Four finned coolers stand side by side across a rack switch. Air that slips over or past them cools nothing, and the long side walls above need a brace. One part is to do both jobs.

- Datum: middle of the width (x), front face (y), chassis's lower edge (z), in mm.
- Side walls: inner faces at x = ±216.8, each with two 3.4 holes at y = 411.4, z = 115 and 148, for M3 screws from outside.
- Lid's underside: z = 174. Floor: z = 5.7.
- Coolers: x = ±204.5, y = 333 to 467, up to z = 127.3. Below them a plate 412 wide reaches down to z = 6.5.
- It goes in from above, after the coolers.
- Air pressure: allow 500 Pa toward the rear.
- 2,000 a year.

Since it drops in over finished coolers, the part is a portal: a bar above them, a narrow strip down each side, and nothing below. The opening is 414 mm wide and ends at z = 128.8, so it clears the coolers by 1.5 mm above and 2.5 mm at the sides, and the plate by 1 mm.

It is punched from 1.2 mm steel DC01, braked and painted. A 22 mm flange on each side lies flat on the wall and carries two tapped collars, so the M3 screws go in from outside without loose nuts. These flanges tie the walls together.

The bar is 44.7 mm high and stops 0.5 mm under the lid. At 500 Pa it carries 9.3 N; even with hinged ends that is about 45 MPa. It could then bow by 6 mm, which is harmless above the coolers.

The part in CadQuery (millimetres):

```python
"""Baffle."""

import cadquery as cq

SIDES = (-1, 1)
WIDTH, HEIGHT = 438, 175
SKIN = 1.0
STEEL = 1.2
WALL_OUT = WIDTH / 2 - SKIN
WALL_IN = WALL_OUT - STEEL
BOTTOM = 4.5
THICK_PCB = 4.0
MAIN_Z = BOTTOM + 20
MAIN_TOP = MAIN_Z + THICK_PCB
CHIP = (66, 66, 4.5)
CHIP_Y = 400
CHAMBER = (100, 170, 4)
CHAMBER_Z = MAIN_TOP + CHIP[2]
FIN_Z = CHAMBER_Z + CHAMBER[2]
FIN_T = 0.3
FIN_PITCH = 2
FINS = 46
FIN_H = (FINS - 1) * FIN_PITCH + FIN_T
STIFFENER = (412, 184, 4)
STIFFENER_LIP = 17
BAFFLE_Y = CHIP_Y - STEEL / 2
BAFFLE_SCREWS = [(BAFFLE_Y + 12, z) for z in (115, 148)]


def collars(body, face, way, points, thread=3, t=STEEL):
    """Tapped collars, drawn up from a face of the sheet."""
    rise = min({3: 1.1, 4: 1.3}[thread], 1.25 * t)
    pins = (
        cq.Workplane("YZ", origin=(face, 0, 0))
        .pushPoints(points)
        .circle((thread + t) / 2)
        .extrude(way * rise)
    )
    holes = (
        cq.Workplane("YZ", origin=(face - way * t, 0, 0))
        .pushPoints(points)
        .circle(thread / 2)
        .extrude(way * (t + rise))
    )
    return body.union(pins).cut(holes)


back, foot = BAFFLE_Y + STEEL, MAIN_Z - STIFFENER_LIP
tips = BAFFLE_Y + 22
inside = WALL_IN - STEEL
bend_x, bend_y = inside - STEEL, back + STEEL

# A U-shaped sheet, bent at both sides
baffle = (
    cq.Workplane("XY", origin=(0, 0, foot))
    .moveTo(-WALL_IN, tips)
    .lineTo(-WALL_IN, bend_y)
    .tangentArcPoint((-bend_x, BAFFLE_Y), relative=False)
    .lineTo(bend_x, BAFFLE_Y)
    .tangentArcPoint((WALL_IN, bend_y), relative=False)
    .lineTo(WALL_IN, tips)
    .lineTo(inside, tips)
    .lineTo(inside, bend_y)
    .tangentArcPoint((bend_x, back), relative=False)
    .lineTo(-bend_x, back)
    .tangentArcPoint((-inside, bend_y), relative=False)
    .lineTo(-inside, tips)
    .close()
    .extrude(HEIGHT - SKIN - 0.5 - foot)
)

# The opening around the fins
opening = cq.Workplane("XY", origin=(0, BAFFLE_Y, 0)).box(
    STIFFENER[0] + 2, STEEL, FIN_Z + FIN_H + 1.5, centered=(True, False, False)
)
baffle = baffle.cut(opening)

for s in SIDES:
    baffle = collars(baffle, s * inside, -s, BAFFLE_SCREWS)

result = baffle
```
